On a stair climber, a clamp arm reaches past a wheelchair's backrest tube and a sliding hook draws the tube back. This part is the soft seat it is drawn against. Distances run along the arm from its pivot.

- It mounts on the arm's flat inner face, 30 mm wide, which has 3.4 mm holes at 56 and 100 mm. Screws come from inside the arm.
- The arm ends at 128 mm.
- The chair's tube is 22 to 25 mm in diameter, runs across the 30 mm width, and has its centre about 10 mm off the face, beyond the arm's end.
- The hook's inner face can come back to 141 mm, no nearer, and its tip to 130 mm.
- The tube presses on the part with about 100 N.
- It must not scratch paint, and must survive disinfectant wipes.
- 400 a year.

The smallest tube sets the length. With the hook fully back at 141 mm, a 22 mm tube must still be gripped. I put a rounded V-shaped hollow, about 4 mm deep, in the end. The tube rests on both flanks and squeezes the rubber by about 2 mm. The pad ends at 130 mm, 2 mm beyond the arm. If it ended at 124 mm, a 22 mm tube would meet the arm's metal edge with its centre at 132.6 mm, about 0.4 mm before it reached the rubber, and the edge would take the load and mark the paint. At 130 mm a squeezed tube clears the edge by about 1 mm, with the 1 mm that the pad still slides (below) counted, and the hook stops at about 146 mm on a 22 mm tube.

The pad stands 22 mm off the arm, so the hollow supports the tube on both sides of its centre. The same hollow is repeated at the other end.

A soft, wipeable part suggests moulded TPE. The mould is dear for 400 a year, so the shape stays simple: 1° of draft, a back cored out to 4 mm walls (5 to 9 mm at the ends), and one slide at each end for the hollows. Inside, two webs 10 mm thick and as deep as the core join the side walls and take threaded inserts for the M3 screws. They alone hold the pad against the tube's 100 N. Free-standing 10 mm bosses in TPE of 80 Shore A (about 9 MPa) would lean about 5 mm, and the pad would slide along the arm; the webs leave about 1 mm. They cool slowly, so the outer face may sink a little over them, where no tube bears.

The part in build123d (millimetres):

```python
"""Pad. y runs along the arm from its pivot; x = 0 is the middle of the arm, whose inner face lies at x = -12.5."""

import math
from build123d import *

DRAFT = 1
CLAMP = 25
CLAMP_DEEP = 30
PAD_START, PAD_END, PAD_THICK, PAD_HOLLOW = 34, 130, 22, 5  # it ends beyond the arm, whose edge would mark the tube
PAD_WALL, PAD_WEB, PAD_SCREWS = 4, 10, (56, 100)
X, Y, Z = Vector(1, 0, 0), Vector(0, 1, 0), Vector(0, 0, 1)


def outline(points):
    """A face through corners (x, y) or (x, y, radius)."""
    corners = []
    for before, here, after in zip([points[-1], *points], points, [*points[1:], points[0]]):
        p = Vector(*here[:2])
        if len(here) == 2 or not here[2]:
            corners.append((p,))
            continue
        a, b = (Vector(*before[:2]) - p).normalized(), (Vector(*after[:2]) - p).normalized()
        half = math.acos(a.dot(b)) / 2
        reach = here[2] / math.tan(half)
        corners.append((p + a * reach, p + (a + b).normalized() * (here[2] / math.sin(half) - here[2]), p + b * reach))
    edges = []
    for corner, following in zip(corners, [*corners[1:], corners[0]]):
        if len(corner) == 3:
            edges.append(Edge.make_three_point_arc(*corner))
        if (following[0] - corner[-1]).length > 1e-6:
            edges.append(Edge.make_line(corner[-1], following[0]))
    return upward(Face(Wire(edges)))


def upward(face):
    return face if face.normal_at().Z > 0 else -face


def lengthwise(face, y0, y1, mode=Mode.ADD):
    """Extrudes a front outline (x, z) from y0 to y1."""
    return extrude(Plane.XZ.offset(-y0) * face, y1 - y0, dir=Y, mode=mode)


def upwards(face, z0, z1, mode=Mode.ADD):
    """Extrudes a plan outline (x, y), or a list of them, from z0 to z1."""
    return extrude([Pos(0, 0, z0) * f for f in (face if isinstance(face, list) else [face])], z1 - z0, dir=Z, mode=mode)


def drafted(face, amount, angle, mode=Mode.ADD):
    """Extrudes a face along its normal, smaller toward the far end by the draft angle."""
    return extrude(face, amount, taper=angle, mode=mode)


def disc(d, centre=(0, 0)):
    return Pos(*centre) * Face(Wire.make_circle(d / 2))


def panel(x0, x1, y0, y1, r=0):
    return outline([(x0, y0, r), (x1, y0, r), (x1, y1, r), (x0, y1, r)])


def pad_outside():
    face, half = -CLAMP / 2, CLAMP_DEEP / 2
    middle, out, top = face - PAD_THICK / 2 + 1, face - PAD_THICK, half - PAD_THICK * math.tan(math.radians(DRAFT))
    with BuildPart() as part:
        upwards(outline([(face, PAD_START), (face, PAD_END), (face - 1, PAD_END), (middle, PAD_END - PAD_HOLLOW, 6), (out, PAD_END + 3, 4), (out, PAD_START - 3, 4), (middle, PAD_START + PAD_HOLLOW, 6), (face - 1, PAD_START)]), -CLAMP_DEEP, CLAMP_DEEP)
        lengthwise(outline([(face, -half), (face, half), (out - 1, top), (out - 1, -top)]), 0, 2 * PAD_END, Mode.INTERSECT)
        fillet([e for e in part.edges() if abs(e.center().Z) > top - 0.1 and e.center().X < face - 0.1], 3)
    return part.part


back, end = Plane((-CLAMP / 2, 0, 0), x_dir=Y, z_dir=-X), PAD_HOLLOW + PAD_WALL
with BuildPart() as room:
    drafted(back * panel(PAD_START + end, PAD_END - end, PAD_WALL - CLAMP_DEEP / 2, CLAMP_DEEP / 2 - PAD_WALL, 3), PAD_THICK - PAD_WALL, DRAFT)
    for y in PAD_SCREWS:  # a web at each screw joins both side walls
        drafted(back * panel(y - PAD_WEB / 2, y + PAD_WEB / 2, -CLAMP_DEEP / 2, CLAMP_DEEP / 2), PAD_THICK, -DRAFT, Mode.SUBTRACT)
with BuildPart() as part:
    add(pad_outside())
    add(room.part, mode=Mode.SUBTRACT)
    for y in PAD_SCREWS:  # for threaded inserts; their screws come from inside the arm
        drafted(back * disc(3.9, (y, 0)), PAD_THICK - PAD_WALL, DRAFT, Mode.SUBTRACT)

result = part.part
```
